- Top of a low table that carries an industrial robot. 800 a year.
- Datum: the robot's waist axis, in the middle of the table.
- Robot: a foot 390 mm square, held by four M16 bolts on a 344 mm square. Two locating pins with 10 mm press shanks, 15 long, stand at (172, −130) and (−130, 172).
- Below: six legs of 120 mm square tube, centred at x ±530 and y −380, 0 and 380. Three beams, 80 mm wide, run along x between them and touch the top's underside.
- Load: about 175 kg of robot, and about 3.5 kN of pull at any one bolt.
- Room: a floor area of 1,400 by 1,200 mm.
- Robot and table may weigh 450 kg together, so mass matters. Workers lean on the edges, in dust and oil mist.

The top has to spread bolt pulls of 3.5 kN to beams 380 mm apart. A bolt 172 mm from the middle beam bends the plate with 3,500 × 172 × 208 / 380 = 330,000 N mm. In 16 mm plate, a strip 200 wide less the 18 mm hole then sees about 42 MPa, which S235 bears easily. The thickness also holds the pins' 15 mm shanks over their full length.

At 1,200 by 1,000 mm the plate covers all six legs, with 10 mm left beyond them at the ends for a weld. It weighs 151 kg.

It is laser-cut with the four bolt holes. The two pin holes are reamed only after welding, because welding would pull them out of place. Both outer edges are chamfered 0.4 mm for the hands that lean on them.

CAD program (CadQuery, mm):

```python
"""Table top."""

import cadquery as cq

EDGE_BREAK = 0.4  # of cut edges that a hand meets
TABLE_W = 1000
TABLE_L = 1200
TABLE_T = 16
FOOT_BOLTS = 344

FOOT_POINTS = [(x * FOOT_BOLTS / 2, y * FOOT_BOLTS / 2) for x in (-1, 1) for y in (-1, 1)]
DOWEL_POINTS = [(FOOT_BOLTS / 2, -130), (-FOOT_BOLTS / 2 + 42, FOOT_BOLTS / 2)]

top = (
    cq.Workplane("XY")
    .box(TABLE_L, TABLE_W, TABLE_T, centered=(True, True, False))
    .edges("|Z")
    .fillet(5)
    .faces("<Z or >Z")
    .edges()
    .chamfer(EDGE_BREAK)
)
top = top.faces(">Z").workplane(origin=(0, 0, TABLE_T)).pushPoints(FOOT_POINTS).hole(18)
top = top.faces(">Z").workplane(origin=(0, 0, TABLE_T)).pushPoints(DOWEL_POINTS).hole(10)

result = top
```
